- Joins the crank of an air pump to its diaphragm. Only the diaphragm guides the top, so the rod rocks by 1.8° either way, about 26 times a second.
- Datum: the centre of the crank bearing, a 6005 with outside 47 mm and width 12 mm.
- The diaphragm lies on a flat face 78.4 mm above the datum. A plate 60 mm across clamps it with four M4 screws on a 22 mm square, which reach 6.4 mm below that face.
- No air may pass from the chamber through the screw holes.
- Room at the bearing, from its mid-plane: 7 mm ahead to a flywheel, 9 mm behind to a fixed hub.
- It enters the housing through a round neck 86 mm wide.
- Load: 0.44 MPa × 4,350 mm² = 1,910 N down; on vacuum at most 441 N up.
- Yearly need: 10,000.

The rod must be stiff and light, since its weight shakes the pump. It is die-cast in A380, which gives ribs and pockets without machining. Only the eye, the top face and the threads are cut.

The shank is an H-section, 26 × 12 mm, with 3 mm flanges and web. On about 130 mm² the full push is 1,910 / 130 = 15 MPa.

The eye is 56 mm across, with about 4.5 mm of wall round the bearing. Its 47.02 mm seat lets the bearing slide in and be bonded. A 1.5 mm lip behind, open to 42 mm, is the shoulder that sets its position, and it stays inside the 9 mm of room.

The top disc is 60 mm wide and thins from 6.4 mm at the middle to 1.5 mm at the rim. Its bevelled edge spares the flexing diaphragm a sharp corner. Ribs under the disc reach 12 mm below the face. The screw holes end at 9.2 mm, so they stay blind and airtight.

CAD program (build123d, mm):

```python
"""Connecting rod."""

from functools import cache
from math import radians, tan
from build123d import *

M4 = (4, 0.7, 3.3)
POINT = 140  # carbide drills
ROD_TAP = (M4, 7.5)
STOCK = 0.5
LEAD = 0.8
AXIS = 66
DECK = 146
ROD_BEARING = (25, 47, 12, 32)
EYE_D = 56
EYE_W = 12
DISC_D = 60
RETAINER_PITCH = 22
EYE_SEAT, EYE_LIP_D, EYE_LIP_T = ROD_BEARING[1] + 0.02, 42, 1.5  # the bearing is bonded against a shoulder
SHANK_W = 26
DISC_T = 6
SCREW_RIB = (8.4, 12)
PINCHED = 1.6
ROD_L = DECK - PINCHED - AXIS
UP = (Align.CENTER, Align.CENTER, Align.MIN)
CUT = Mode.SUBTRACT


def slope(degrees):
    return tan(radians(degrees))


def drafted(sketch, height, taper, radius=0):
    with BuildPart() as prism:
        extrude([f if f.normal_at().Z > 0 else -f for f in sketch.faces()], height, taper=taper)
        if radius:
            fillet(prism.edges().group_by(Axis.Z)[-1], radius)
    return prism.part


def peg(d, height, taper):
    with BuildPart() as cone:
        Cone(d / 2, d / 2 - height * slope(taper), height, align=UP)
    return cone.part


def turned(*points):
    """The solid that an outline of (radius, z) sweeps round z."""
    with BuildPart() as solid:
        with BuildSketch(Plane.XZ):
            Polygon(*points, align=None)
        revolve(axis=Axis.Z)
    return solid.part


def drill_depth(thread, depth):
    return round(depth + 1.6 * thread[1], 1)


def tapped(thread, depth, point=POINT):
    """A blind tapped hole below z = 0, with the drill's run-on and point."""
    r, core, deep = thread[0] / 2, thread[2] / 2, drill_depth(thread, depth)
    return turned((0, 1), (r, 1), (r, -depth), (core, -depth), (core, -deep), (0, -deep - core / slope(point / 2)))


def seat(d, depth):
    """A bore above z = 0, with its lead-in."""
    r = d / 2
    return turned((0, 0), (r + LEAD, 0), (r, LEAD), (r, depth), (0, depth))


def eye_core():
    r, lip, half = EYE_SEAT / 2, EYE_LIP_D / 2, EYE_W / 2
    return turned((0, half), (r - 0.3, half), (r - 0.8, 0.3 - half), (lip + 0.2, 0.3 - half), (lip, -half - EYE_LIP_T), (0, -half - EYE_LIP_T))


@cache
def rod_casting():
    """About the eye; the shank points along y."""
    r = DISC_D / 2
    with BuildSketch() as shank:
        Circle(EYE_D / 2)
        Rectangle(SHANK_W, ROD_L - 2, align=(Align.CENTER, Align.MIN))
    with BuildSketch() as hollow:
        with Locations((0, ROD_L - DISC_T)):
            RectangleRounded(SHANK_W - 6, ROD_L, 2, align=(Align.CENTER, Align.MAX))
        Circle(EYE_D / 2, mode=CUT)
    with BuildSketch() as ribs:  # they keep the screw holes blind, so that no air passes the diaphragm
        with Locations((0, ROD_L - 2)), GridLocations(RETAINER_PITCH, 0, 2, 1):
            Rectangle(SCREW_RIB[0], SCREW_RIB[1] - 2, align=(Align.CENTER, Align.MAX))
    with BuildPart() as rod:
        add(drafted(shank.sketch, EYE_W / 2, 2))
        with Locations(Location((0, 0, EYE_W / 2), (0, 180, 0))):
            add(drafted(hollow.sketch, EYE_W / 2 - 1.5, 5), mode=CUT)
        with Locations(Location((0, ROD_L, 0), (-90, 0, 0))):
            add(turned((0, 1), (r - 2, 1), (r, -1), (r, -2.5), (r - 11, 0.4 - DISC_T), (0, -DISC_T - 0.4)))
        add(drafted(ribs.sketch, (RETAINER_PITCH + SCREW_RIB[0]) / 2, 1.5))
        split(bisect_by=Plane(Location((0, ROD_L + 0.9, 0), (-88.8, 0, 0))), keep=Keep.BOTTOM)  # stock, with draft
        split(bisect_by=Plane.XY)
        mirror(about=Plane.XY)
        with Locations(Location((0, 0, -EYE_W / 2), (180, 0, 0))):
            add(peg(EYE_D - 1, EYE_LIP_T, 10))
        add(eye_core(), mode=CUT)
    return rod.part


with BuildPart() as rod:
    add(rod_casting())
    with Locations(Location((0, 0, EYE_W / 2), (180, 0, 0))):
        add(seat(EYE_SEAT, EYE_W), mode=CUT)
    with Locations(Location((0, ROD_L, 0), (-90, 0, 0))):
        Cylinder(DISC_D, 2 * STOCK, align=UP, mode=CUT)
        with GridLocations(RETAINER_PITCH, RETAINER_PITCH, 2, 2):
            add(tapped(*ROD_TAP), mode=CUT)

result = rod.part
```
